- Needed: 300 a year.
- This gear sits on a servo motor's shaft and turns the waist of a robot arm.
- It drives a gear of module 1.5 with 94 teeth, 18 mm wide, at a centre distance of 100.5 mm.
- Datum: the shoulder of the motor shaft. The shaft is 22 mm across and 47 mm long from there, with a 6 mm parallel key and an M5 thread in its end for a clamping screw and washer.
- The driven gear's teeth lie from 27 to 45 mm beyond the shoulder.
- Motor and pinion go in together through a 104 mm opening.
- Peak torque 16.6 N m in both directions, up to 2,800 rpm, in grease.
- The fitter must be able to pull it off and move it to a new motor.

The centre distance fixes the count: 2 × 100.5 / 1.5 − 94 = 40 teeth. The 63 mm tip circle passes the 104 mm opening easily.

At peak the teeth carry 16.6 / 0.030 = 553 N. That is modest, but it reverses at speed for years, so the pinion is 16MnCr5, hobbed and then case hardened. The bore is ground afterwards, because hardening moves it.

The teeth are 22 mm wide, from 26 to 48 mm, and overlap the driven gear by 1 and 3 mm, so small height errors cost no contact. Below them a plain 34 mm hub reaches back to the shaft's shoulder, with about 2.9 mm of steel at the keyway's corners. The whole piece is 48 mm long, 1 mm more than the shaft, so the end washer clamps the pinion and not the shaft. Each tooth is thinned by 0.08 mm for running play.

The model, in CadQuery:

```python
"""Waist pinion."""

import math
import cadquery as cq

KEY = (6, 2.5)  # DIN 6885: width, height above the shaft
LEAD_IN = 0.5
SHAFT = 22
MODULE = 1.5
PINION_TEETH = 40
BACKLASH = 0.08
HUB, HUB_END = 34, 26
LENGTH = 48


def polar(radius, angle):
    return radius * math.cos(math.radians(angle)), radius * math.sin(math.radians(angle))


def flank(teeth, module, backlash):
    """(radius, half the tooth's angle in degrees) up an involute flank of 20 degrees, from root to tip."""
    pitch = module * teeth / 2
    base, root, tip = pitch * math.cos(math.radians(20)), pitch - 1.25 * module + 0.01, pitch + module
    unrolled = lambda r: math.tan(a := math.acos(min(base / r, 1))) - a
    half = (math.pi * module / 2 - backlash) / (2 * pitch) + unrolled(pitch)
    return [(r, math.degrees(half - unrolled(r))) for r in (root, pitch, tip)]


def toothed(teeth, side):
    """A wheel's outline, with a tooth on +X."""
    step = 360 / teeth
    root, root_half = side[0]
    wheel = cq.Workplane("XY").moveTo(*polar(root, -root_half))
    for k in range(teeth):
        up, down = ([polar(r, k * step + way * a) for r, a in side] for way in (-1, 1))
        wheel = (
            wheel.threePointArc(up[1], up[2])
            .lineTo(*down[2])
            .threePointArc(down[1], down[0])
            .threePointArc(polar(root, (k + 0.5) * step), polar(root, (k + 1) * step - root_half))
        )
    return wheel.close()


# The turned blank, with a lead-in on every edge that stands out; its rim stands clear of the teeth
hub, bore = HUB / 2, SHAFT / 2
tip = MODULE * (PINION_TEETH + 2) / 2
rim = tip + LEAD_IN
blank = (
    cq.Workplane("XZ")
    .polyline([
        (hub - LEAD_IN, 0),
        (hub, LEAD_IN),
        (hub, HUB_END),
        (tip - LEAD_IN, HUB_END),
        (rim, HUB_END + 2 * LEAD_IN),
        (rim, LENGTH - 2 * LEAD_IN),
        (tip - LEAD_IN, LENGTH),
        (bore + LEAD_IN, LENGTH),
        (bore, LENGTH - LEAD_IN),
        (bore, LEAD_IN),
        (bore + LEAD_IN, 0),
    ])
    .close()
    .revolve(360, (0, 0, 0), (0, 1, 0))
)

keyway = cq.Workplane("XY").box(bore + KEY[1] + 0.3, KEY[0], LENGTH, centered=(False, True, False))

result = (
    toothed(PINION_TEETH, flank(PINION_TEETH, MODULE, BACKLASH))
    .extrude(LENGTH)
    .intersect(blank)
    .cut(keyway)
)
```
